The robot's front axle swings on a pivot in the hull's front plate, and the plate needs stiffening above it. Please design that stiffener; we need 12 a year.

The plate is 10 mm aluminium. Measure from the pivot's axis on the plate's inner face. Four 9 mm holes wait for you 101 mm above the axis, at 62 and 121 mm to each side. The pivot's flange reaches 55 mm up, and a round vent opening starts 112 mm up on the centreline. Cables pass 22 mm behind the plate, and the side walls stand 173 mm from the centre. Outside, the axle swings past the holes 6 mm ahead of the plate.

With the robot about to tip forward, up to 3.4 kN acts at the front wheels, 135 mm ahead of the plate. That tries to bend the plate with 460 N·m. The place is dry.

The plate bends out of its plane, so thickness counts most. A flat bar 15 mm thick behind the 10 mm plate makes 25 mm. If the screws keep the two from sliding, that strip is 2.5³, or nearly 16 times, as stiff as the plate alone.

The bar is 280 mm long and 24 mm high, so it reaches 19 mm past the outer holes. It lies from 87 to 111 mm above the pivot: clear of the flange, and 1 mm under the vent. The cables behind keep 7 mm.

I cut it by laser from aluminium 6061-T6 and tap four M8 holes right through. Screws then come from outside through the plate, and nobody has to hold nuts inside the hull. They must be button heads: these stand 4.4 mm high and clear the swinging axle by 1.6 mm, where cap heads of 8 mm would strike it. The full 15 mm serves as thread, which suits aluminium. The bar can stay bare in the dry hull.

The model, in FreeCAD:

```python
"""Front tie. Stiffens the front plate above the axle's pivot.

y is the height above the ground, with the pivot's axis at y = 225; the face at z = 15 lies on the plate.
"""

import FreeCAD as App
import Part
from FreeCAD import Vector


def grid(xs, ys):
    return [(x, y) for x in xs for y in ys]


DECK_T = 15
TIE_BOLTS = grid((-121, -62, 62, 121), (326,))


def rect(x0, x1, y0, y1, z0, z1, radius):
    """A block with its upright edges rounded."""
    block = Part.makeBox(x1 - x0, y1 - y0, z1 - z0, Vector(x0, y0, z0))
    upright = [e for e in block.Edges if e.BoundBox.ZLength > (z1 - z0) / 2]
    return block.makeFillet(radius, upright)


def holes(points, d, z0, z1):
    return [Part.makeCylinder(d / 2, z1 - z0 + 2, Vector(x, y, z0 - 1)) for x, y in points]


bar = rect(-140, 140, TIE_BOLTS[0][1] - 14, TIE_BOLTS[0][1] + 10, 0, DECK_T, 3)
bar = bar.cut(holes(TIE_BOLTS, 8, 0, DECK_T))

result = bar
Part.show(result)
```
